Under the outer end of a robot's arm hang a ball spline nut and a belt drive's bearing holder. Design the cover that keeps fingers and dirt off them.

Datum: the tool shaft's axis on the arm's underside, x toward the elbow joint.

- Spline nut: 48 mm across down to 18 mm, 39 down to 27, then a 32 mm rubber ring down to 37.
- A 40 mm collar on the shaft rises to 38 mm below the arm, and a little further in an overrun.
- Holder: from x 61 to 110, 64 mm wide, 6 mm deep; its two screws at x 78, y ±23 reach 11 mm.
- M4 threads for the cover at x 0, y ±42, and at x 137, y 0.
- Users' threads at y ±46, x 55 to 115, stay free.
- Beyond x 85 the lower arm passes 16 mm beneath.

The shaft's flat needs a mark to face at zero, on the side away from the elbow. Indoors, light knocks; 1,200 a year.

What hangs under the arm gets deeper toward the shaft, so the cover does too. It starts 9.5 mm deep, which clears the lower arm, drops to 19.5 at x 85, and ends in a round spout 37.5 deep about the spline nut. The spout's 43 mm hole lets the collar dip in with 1.5 mm all round.

This shape, with its screw seats, comes out of one mould in ABS. Walls are 2 mm, sides have 3° of draft, and corners are rounded inside and out to keep the wall even.

The body is 76 mm wide, so the users' threads at ±46 stay outside it. Two ears beside the shaft, 11 mm high, take long screws; the third screw sits in a 12 mm well, where its washer bears on flat plastic. A thin tongue runs on toward the elbow.

A groove 1.5 mm wide under the spout's front is the zero mark.

The model, in CadQuery:

```python
"""Lower cover. The origin is the elbow joint's axis on the arm's underside; x runs toward the tool shaft, which stands at x = 275."""

import math
import cadquery as cq

ARM2_L = 275
CLEAR = {3: 3.4, 4: 4.5, 5: 5.5, 6: 6.6, 8: 9}
COLLAR_WAY = 43
LOWER_R, LOWER_WALL, LOWER_DRAFT = 38, 2, 3
LOWER_ROOT, LOWER_EDGE = LOWER_WALL / 2, LOWER_WALL  # the radii inside and outside a corner between two walls
LOWER_STEPS = [(124, 9.5), (190, 19.5)]  # where each begins, and its depth
BOWL_R, BOWL_Z, SPOUT_R, SPOUT_Z = 31.5, 26, 29.5, 37.5
TONGUE_X, TONGUE_W, TONGUE_T = 96, 60, 1.6
EAR_Y, EAR_D, EAR_H, WELL_X, WELL_D = 42, 12, 11, 138, 12
J4_MARK = (1.5, 0.5)  # width and depth of the groove under the spout that the shaft's flat faces at zero
LOWER_SCREWS = [(ARM2_L, -EAR_Y), (ARM2_L, EAR_Y), (WELL_X, 0)]


def tan(angle):
    return math.tan(math.radians(angle))


NOSE = (ARM2_L, 0)


def turned(*profile):
    """A body of revolution about z through points (radius, z)."""
    return cq.Workplane("XZ").polyline(profile).close().revolve(360, (0, 0, 0), (0, 1, 0))


def nearest(x, y, z):
    return cq.selectors.NearestToPointSelector((x, y, z))


def lower_cover_body(inset):
    """The lower cover's outside, or with its wall as inset the room in it. It hangs below z = 0."""
    (x1, z1), (x2, z2) = LOWER_STEPS
    r, lean = LOWER_R - inset, tan(LOWER_DRAFT)
    convex, concave = (LOWER_ROOT, LOWER_EDGE) if inset else (LOWER_EDGE, LOWER_ROOT)
    rear, corner = x1 + inset, 8 - inset
    step = (
        cq.Workplane("XZ", origin=(0, 2 * LOWER_R, 0))
        .polyline([(0, inset - z1), (x2 - 2 + inset, inset - z1), (x2 + 1 + inset, -z2 - 1 + inset), (x2 + 1 + inset, -z2 - 5), (0, -z2 - 5)])
        .close()
        .extrude(4 * LOWER_R)
        .edges(nearest(x2 - 2 + inset, 0, inset - z1))
        .fillet(concave)
    )
    body = (
        cq.Workplane("XY")
        .moveTo(ARM2_L, -r)
        .threePointArc((ARM2_L + r, 0), (ARM2_L, r))
        .lineTo(rear + corner, r)
        .tangentArcPoint((-corner, -corner))
        .lineTo(rear, corner - r)
        .tangentArcPoint((corner, -corner))
        .close()
        .extrude(inset - z2, taper=LOWER_DRAFT)
        .cut(step)
    )
    rear_edge = body.edges(nearest(rear + (z1 - inset) * lean, 0, inset - z1))
    body = body.faces("<Z").edges().add(rear_edge).fillet(convex)

    # bowl and spout round the spline nut
    bowl = turned((0, -z1), (r - 1.5, -z1), (r - 1.5, 0.6 * inset - z2 + 1.3), (BOWL_R - inset, 0.4 * inset - BOWL_Z), (SPOUT_R + 0.5 - inset, 0.4 * inset - BOWL_Z - 1),
                  (SPOUT_R - inset, 1 + inset - SPOUT_Z), (SPOUT_R - 1 - inset, inset - SPOUT_Z), (0, inset - SPOUT_Z))
    body = body.union(bowl.translate((*NOSE, 0)))
    if not inset:
        spout_edge = body.edges(nearest(*NOSE, -BOWL_Z - 1))
        body = (
            body.faces(nearest(*NOSE, -(z2 + BOWL_Z) / 2))
            .edges()
            .filter(lambda e: e.Center().z > -z2 - 0.1)
            .add(spout_edge)
            .fillet(concave)
        )

    # well for the rear screw
    well_z = 0 if inset else -LOWER_WALL
    well = cq.Solid.makeCone(WELL_D / 2 + inset + 0.5, WELL_D / 2 + inset, z1, cq.Vector(WELL_X, 0, well_z - z1))
    body = body.cut(cq.Workplane(obj=well))
    body = body.edges(nearest(WELL_X, 0, inset - z1)).fillet(convex)

    if not inset:
        body = body.edges(nearest(WELL_X, 0, -LOWER_WALL)).fillet(concave)

        ear = cq.Solid.makeCone(EAR_D / 2 - EAR_H * lean, EAR_D / 2, EAR_H, cq.Vector(0, 0, -EAR_H))
        body = body.union(cq.Workplane("XY").pushPoints(LOWER_SCREWS[:2]).eachpoint(lambda loc: ear.moved(loc)))
        # the upright edges between the ears and the wall
        body = (
            body.edges()
            .filter(
                lambda e: e.BoundingBox().zlen > 1
                and e.Center().z > -EAR_H
                and e.Center().x > ARM2_L - EAR_D
                and EAR_Y - EAR_D < abs(e.Center().y) < EAR_Y - 1
            )
            .fillet(LOWER_ROOT / 2)
        )

        tongue = (
            cq.Workplane("XY")
            .center((TONGUE_X + x1 + 8) / 2, 0)
            .rect(x1 + 8 - TONGUE_X, TONGUE_W)
            .extrude(-TONGUE_T)
            .edges("|Z")
            .fillet(4)
        )
        body = body.union(tongue)
        body = body.edges(nearest(x1 + TONGUE_T * lean, 0, -TONGUE_T)).fillet(concave)

        mark = cq.Workplane("XY", origin=(ARM2_L + SPOUT_R, 0, -SPOUT_Z)).box(
            2 * SPOUT_R - COLLAR_WAY - 2, *J4_MARK, centered=(True, True, False)
        )
        body = body.cut(mark)
    return body


def lower_cover_openings():
    ear_hole = cq.Solid.makeCone(CLEAR[4] / 2, CLEAR[4] / 2 + 0.15, EAR_H, cq.Vector(0, 0, -EAR_H))
    ear_holes = cq.Workplane("XY").pushPoints(LOWER_SCREWS[:2]).eachpoint(lambda loc: ear_hole.moved(loc))
    well_hole = cq.Workplane("XY").center(*LOWER_SCREWS[2]).circle(CLEAR[4] / 2).extrude(-LOWER_WALL)
    collar_way = cq.Workplane("XY", origin=(*NOSE, -SPOUT_Z)).circle(COLLAR_WAY / 2).extrude(LOWER_WALL)
    return collar_way.union(well_hole).union(ear_holes)


cover = lower_cover_body(0).cut(lower_cover_body(LOWER_WALL)).cut(lower_cover_openings())

result = cover
```
